- One of two shells that hang a spray atomizer under a drone's rotor. The shells meet on the plane through both axes below.
- Datum: the rotor axis, with heights measured down from the motor pod's middle.
- Above: a fixed hollow spindle, 25 mm outside and 19 mm inside, ends at 172 mm. A 5 mm cross hole at 160 mm, square to the meeting plane, sets the aim. Turning screw heads reach down to 138.4 mm.
- Below: the atomizer housing stands 72 mm to one side. Its barrel is 52 mm across; its 56 mm flange lies between 336 and 339.4 mm, with a slot 3.1 mm wide and 2 mm deep across its top.
- An 8 mm hose and a motor cable come down the spindle. The cable goes to the motor, the hose outside to the housing's flank.
- The atomizer weighs about 0.2 kg.
- Downwash, vibration, pesticide.
- 200,000 a year.

Hose and cable have to pass inside, so the stalk is a hollow shell split along its length and moulded in PA6-GF30, with 2 mm walls. Two halves can be closed round lines that are already threaded.

The neck grips the spindle, and a 4.7 mm peg enters the cross hole, so the stalk can neither turn nor drop. The neck's top is at 142 mm, 3.6 mm below the turning screws. Its outside is a plain 32 mm round that takes a clamp band.

At the bottom, a pocket holds the housing's flange and a 3 mm key fits its slot. The hose leaves through a 13 mm opening in the floor beneath the spindle, while the cable runs on down the arm.

Two bosses with 3.9 mm holes take the screws into the other shell. The upper one stands up to 4.9 mm out of the shell's sloping shoulder. Inside the shell both widen outward by 1°, but what stands outside the skin narrows outward by 1°: widening there too would leave an undercut of 0.09 mm in the outer half of the mould. Each half stops 0.2 mm short of the meeting plane, so the shells close on spindle and housing before they touch each other.

The part in CadQuery (millimetres):

```python
"""Stalk half."""

from math import radians, tan
import cadquery as cq

DRAFT = 1
PASSAGE = 3.9
SLIT = 0.2
SPINDLE_D = 25
SPINDLE_BORE = 19
SPINDLE_PIN_Z = 160
STALK_OUT, STALK_TOP, STALK_HALF, STALK_WALL, STALK_SCREWS = 72, -142, 24, 2, ((33, -204), (54, -292))
ATOMIZER_R = 26
ATOMIZER_TOP = -336
HOSE_D = 8


def slope(degrees):
    return tan(radians(degrees))


def turned(*profile):
    """The profile (r, z), revolved about z."""
    body = cq.Workplane("XZ").polyline(profile).close().revolve(360, (0, 0, 0), (0, 1, 0))
    return body.rotate((0, 0, 0), (0, 0, 1), -90)


def peg(d, y0, y1, at, draft=0):
    """A round along y, of d at y0, that narrows toward y1 by the draft, or widens if that is negative."""
    x, z = at
    end = d / 2 - abs(y1 - y0) * slope(draft)
    return (
        cq.Workplane("XY", origin=(x, 0, z))
        .polyline([(0, y0), (d / 2, y0), (end, y1), (0, y1)])
        .close()
        .revolve(360, (0, 0, 0), (0, 1, 0))
    )


def faceted(facets, radius, inset=0):
    """The body behind facets (point, outward normal) and their mirror twins, with all edges rounded; inset gives the room inside a wall."""
    body = cq.Workplane("XY").box(800, 800, 1000)
    for (px, py, pz), (nx, ny, nz) in facets:
        for side in (1, -1):
            plane = cq.Plane(origin=(px, side * py, pz), normal=(nx, side * ny, nz))
            beyond = cq.Workplane(plane).workplane(offset=-radius).box(3000, 3000, 1500, centered=(True, True, False))
            body = body.cut(beyond)
    body = body.solids()
    return body.shell(radius - inset).union(body)


STALK = [((0, STALK_HALF, 0), (0, 1, 0)),
         ((12, 0, -172), (0.62, 0.06, 0.78)), ((12, 13, -173), (0.45, 0.7, 0.56)),
         ((60, 0, -210), (0.95, 0.06, 0.3)), ((59, 13, -210), (0.67, 0.7, 0.21)),
         ((2, 0, -215), (-0.94, 0.06, -0.34)), ((3, 13, -215), (-0.66, 0.7, -0.24)),
         ((0, 0, ATOMIZER_TOP + 5), (0, 0.06, -1)), ((-4, 0, -190), (-1, 0.06, 0))]
STALK_FLOOR, STALK_END, HOSE_EXIT, HOSE_WAY, COLLAR = -214, ATOMIZER_TOP - 6, -9, HOSE_D + 5, 4.2
STALK_NECK = 32
BAND_Z = STALK_TOP - 9


def stalk_skin(inset):
    r, foot = SPINDLE_D / 2, ATOMIZER_R + COLLAR - inset
    if inset:
        top = [(0, STALK_TOP + 1), (r, STALK_TOP + 1), (r, -175)]
    else:
        top = [(0, STALK_TOP), (STALK_NECK / 2, STALK_TOP), (STALK_NECK / 2, BAND_Z - 2), (r + 2.5, -172)]
    upper = turned(*top, (19 - inset, -186), (19 - inset, STALK_FLOOR + 3 + inset / 2),
                   (16.5 - inset / 2, STALK_FLOOR + 0.5 + inset), (0, STALK_FLOOR + inset))
    lower = turned((0, ATOMIZER_TOP + 21 - inset), (18, ATOMIZER_TOP + 20 - inset), (foot, ATOMIZER_TOP + 10 - inset / 2),
                   (foot, STALK_END + 0.6 + inset), (0, STALK_END - 1 + inset * 1.5))
    return upper.union(faceted(STALK, 4, inset)).union(lower.translate((STALK_OUT, 0, 0)))


def make_stalk_half():
    """One of two shells that clamp the spindle above and the atomizer housing below, keyed to both."""
    half = stalk_skin(0)
    # this boss stands out of the shoulder, and narrows outward there
    half = half.union(peg(12, STALK_HALF - 1, SLIT, STALK_SCREWS[0], -DRAFT))
    half = half.cut(stalk_skin(STALK_WALL))

    housing = cq.Workplane("XY", origin=(STALK_OUT, 0, STALK_END - 2)).circle(ATOMIZER_R).extrude(ATOMIZER_TOP - STALK_END + 2)
    hose = cq.Workplane("XY", origin=(HOSE_EXIT, 0, STALK_FLOOR - 1)).circle(HOSE_WAY / 2).extrude(6)
    half = half.cut(housing).cut(hose)

    pin = peg(4.7, SPINDLE_BORE / 2 + 0.5, SPINDLE_D / 2 + 1, (0, -SPINDLE_PIN_Z), -DRAFT)
    key = (
        cq.Workplane("XZ", origin=(STALK_OUT, ATOMIZER_R + 3, ATOMIZER_TOP + 1))
        .rect(3, 6)
        .extrude(5, taper=DRAFT / 2)
    )
    half = half.union(pin).union(key)

    other_side = cq.Workplane("XZ", origin=(0, SLIT, 0)).rect(1000, 1000).extrude(100)
    half = half.cut(other_side)

    for at in STALK_SCREWS:
        half = half.union(peg(11, SLIT, STALK_HALF - 1, at, -DRAFT))
        half = half.cut(peg(7.2, 3, STALK_HALF + 1, at, -DRAFT))
        half = half.cut(peg(PASSAGE, 0, 4, at))
    return half


result = make_stalk_half()
```
